A folded landing airbag needs a base that lets a dealer take it off the underside of an aircraft's equipment floor and fit a new one. Positions are from the centreline and the aircraft's nose. The floor has M3 threads at (±30.5, 284) and (±24.5, 423), and 5.5 mm screw heads standing 2.4 mm proud at (±32.5, 338) and (±27, 411). A fan blows down through a 30 mm duct at (0, 428), sealed by a foam ring 36 mm across that presses on the base. Below, a fabric flap 30 mm across must shut against it. The bag's mouth is bonded on: 52 mm wide from 275 to 385, narrowing to 36 mm at 450. Landing pressure of about 3 kPa pushes the base up against the floor. 150 a year.

The floor backs this part when the bag is loaded, so it only has to stay flat and hold glue. A 1.5 mm PC-ABS sheet cut on a router does that, and needs no tool of its own. A laser would char it and give off toxic fumes.

The air hole is 26 mm. That leaves the 30 mm flap a 2 mm seat all round, and keeps the foam ring fully on the sheet. Four 3.4 mm holes take the M3 screws.

The outline is 70 mm wide at the front, to reach the first pair of threads. It then narrows to about 54 mm, which passes the screw heads at 338 with 2.4 mm to spare, and widens slightly again for the rear pair.

The heads at (±27, 411) lie up to 4 mm inside this outline, and standing 2.4 mm proud they would keep a plain-edged sheet from sitting flat. So each side has a round notch there, 6.5 mm across, centred on the screw and open at the edge. It clears the head by 0.5 mm and stays 0.9 mm off the bag's mouth.

The model in CadQuery:

```python
"""Airbag panel. The bag's stiff base, screwed under the floor."""

import cadquery as cq

SIDES = (1, -1)  # port, starboard
FAN_Y = 428
BAG_INLET = 26
BAG_SCREWS = [(s * x, y) for x, y in ((30.5, 284), (24.5, 423)) for s in SIDES]
BAG_PANEL = 1.5
FLOOR_HEADS, HEAD_NOTCH = [(s * 27, 411) for s in SIDES], 6.5  # the floor's screw heads that lie in the panel's edge


def both_sides(half):
    return [*half, *((-x, y) for x, y in half[::-1])]


result = (
    cq.Workplane("XY")
    .polyline(both_sides(((35, 274), (35, 292), (27, 306), (28.4, 426), (19, 450.5))))
    .close()
    .extrude(BAG_PANEL)
    .edges("|Z")
    .fillet(8)
    .faces(">Z")
    .workplane(origin=(0, 0, 0))
    .pushPoints([(0, FAN_Y)])
    .hole(BAG_INLET)
    .pushPoints(BAG_SCREWS)
    .hole(3.4)
    .pushPoints(FLOOR_HEADS)
    .hole(HEAD_NOTCH)  # open at the edge
)
```
